This is the floor of a small connection box that is screwed to a panel in a wafer sorter. A folded lid of 126 × 95 mm outside stands on it and hides everything within that outline.

Taking the middle of the box as origin, the panel has M3 threads at X ±67.5, Y ±13. Their screws must be reachable with the lid on, and their heads are 5.7 mm across.

A circuit board sits 10 mm above the base's underside, on four M3 supports at X ±51, Y ±39. The lid is screwed down into the same supports, from above. Nothing may stand out below, because the panel is flat.

Plugging and unplugging cables pushes and pulls with some tens of newtons. The number needed is 40 a year.

A flat sheet is all that is needed, since the lid brings the walls. I laser-cut it from 5052, 1.5 mm thick, and leave it unbent.

The middle is 126 × 95 mm, the lid's own outline. On each side an ear, 9 mm long and 40 wide, carries two 3.4 mm holes for the panel screws. The screw heads end 1.6 mm from the lid's wall, so they can be turned with the box closed, and 2.8 mm of metal remains outside each hole. All corners are rounded to 2 mm.

Four 4.2 mm holes take self-clinching M3 standoffs, 10 mm long from the underside. They are pressed in from below and end flush, so the base lies flat on the panel. No nut has to be held when the lid is screwed on. Pressing comes after anodising, which keeps the bath away from the standoffs.

The model, in CadQuery:

```python
"""Box base."""

import cadquery as cq

CLEAR = {2.5: 2.9, 3: 3.4, 4: 4.5, 5: 5.5, 6: 6.6}
SHEET_T = 1.5
HUB_W, HUB_D, HUB_EAR = 126, 95, (9, 40)
HUB_SCREWS = [(x, y) for x in (-51, 51) for y in (-39, 39)]

ear_l, ear_w = HUB_EAR
ears = cq.Workplane("XY").rect(HUB_W + 2 * ear_l, ear_w).extrude(SHEET_T)
base = (
    cq.Workplane("XY")
    .rect(HUB_W, HUB_D)
    .extrude(SHEET_T)
    .union(ears)
    .edges("|Z")
    .fillet(2)
    .faces(">Z")
    .workplane(origin=(0, 0, 0))
    .rarray(HUB_W + ear_l, ear_w - 14, 2, 2)
    .hole(CLEAR[3])
    .pushPoints(HUB_SCREWS)
    .hole(2 * 2.1)
)

result = base
```
